Up to 10 L/min of sterile gas must be spread as bubbles under the lower impeller of a culture vessel, 78 mm across, which can be set down to 435 mm below the lid's underside. The gas comes from a fitting 80 mm from the shaft's axis, with an 8.1 mm socket that ends 1 mm below the lid; the vessel's floor is dished to a 160 mm radius and lies 471 mm below the lid at its middle. A separate plug, 2 mm thick with a 2 mm long spigot, is welded into the tube's lower end and shuts it. A baffle strip is welded to the part from 135 mm down and can push it sideways with 6.3 N at 142 mm, no liquid may stay inside after emptying, steam reaches 121 °C, and 300 are made a year.

A single bent tube carries the gas down and spreads it, with no joint between pipe and ring. It is 8 x 0.8 mm in 316, which can be welded and steamed.

The ring's underside lies 453 mm down, below the impeller's lowest setting. Its holes stay within 38 mm of the axis, so the bubbles rise into the blades' 39 mm radius. Two arcs of 28 mm radius are parted by a 16 mm straight, where the bender clamps.

The pipe turns inward on a 32 mm radius, which clears the dished floor by about 7 mm. A 16 mm radius would leave about 2 mm.

Ten 1 mm holes point down, the last near the ring's end, so that the ring can be blown empty. Gas leaves them at 167 000 / 7.9 = 21 m/s but moves at 5 m/s in the pipe, so the holes share it fairly evenly.

The ring does not drain by itself. Surface tension holds water over a 1 mm hole up to 4 × 0.072 / 0.001 = 288 Pa, or 29 mm deep, and the bore is only 6.4 mm high. So the gas must stay on while the vessel is emptied and until no more drops fall from the ring. At 10 L/min it presses on the holes with about 0.6 × 21² / 0.62² = 690 Pa, enough to open all ten.

The side force gives 6.3 × 139 / 30 = 29 MPa at the top.

The model, in OpenSCAD:

```openscad
// Sparger. Z points up; the origin is the middle of the ring, level with the tube's centre line, 449 mm below the lid's underside.

$fn = 96;
eps = 0.01;

PORT_R = 80;
COLLAR_T = 3;
PIPE_SOCKET = 2;
PIPE_D = 8;
PIPE_WALL = 0.8;
SPARGER_DEPTH = 453;
SPARGER_BEND = 32;
RING_R = 28;
RING_TAIL = 16;
RING_HOLE = 1;
RING_HOLE_STEP = 30;
RING_STRAIGHT = 16;  // the bender clamps between the two arcs of the ring
END_SPIGOT = 2;

function polar(r, angle) = [r * cos(angle), r * sin(angle)];

SPARGER_RUN = sqrt(pow(PORT_R, 2) - pow(RING_R, 2));
SPARGER_RISE = SPARGER_DEPTH - COLLAR_T + PIPE_SOCKET - PIPE_D / 2;
RING_HOLES = [
    for (a = [RING_HOLE_STEP / 2 : RING_HOLE_STEP : 269])
        let (p = polar(RING_R, a))
            [p[0], p[1] + RING_STRAIGHT / 2 * sign(p[1])],
    [RING_TAIL - END_SPIGOT - 2, -RING_R - RING_STRAIGHT / 2]
];  // all point down and the last is at the end that the plug shuts, so that the ring can be blown empty

module bend(r, bend_r, start, angle) {
    rotate([0, 0, start])
        rotate_extrude(angle = angle)
            translate([bend_r, 0])
                circle(r);
}

// A rod of radius r along the pipe's centre line, longer by over at both ends
module rod(r, over = 0) {
    // riser
    translate([RING_R, -SPARGER_RUN, SPARGER_BEND - eps])
        cylinder(r = r, h = SPARGER_RISE - SPARGER_BEND + eps + over);
    translate([RING_R, SPARGER_BEND - SPARGER_RUN, SPARGER_BEND])
        rotate([90, 0, 90])
            bend(r, SPARGER_BEND, 180, 90);
    translate([RING_R, SPARGER_BEND - SPARGER_RUN - eps, 0])
        rotate([-90, 0, 0])
            cylinder(r = r, h = SPARGER_RUN - SPARGER_BEND + RING_STRAIGHT / 2 + 2 * eps);

    // ring
    translate([0, RING_STRAIGHT / 2, 0])
        bend(r, RING_R, 0, 180);
    translate([-RING_R, -RING_STRAIGHT / 2 - eps, 0])
        rotate([-90, 0, 0])
            cylinder(r = r, h = RING_STRAIGHT + 2 * eps);
    translate([0, -RING_STRAIGHT / 2, 0])
        bend(r, RING_R, 180, 90);
    translate([-eps, -RING_R - RING_STRAIGHT / 2, 0])
        rotate([0, 90, 0])
            cylinder(r = r, h = RING_TAIL + eps + over);
}

module sparger() {
    difference() {
        rod(PIPE_D / 2);
        rod(PIPE_D / 2 - PIPE_WALL, over = 1);
        for (p = RING_HOLES)
            translate([p[0], p[1], -PIPE_D / 2 - eps])
                cylinder(d = RING_HOLE, h = PIPE_D / 2 + eps);
    }
}

sparger();
```
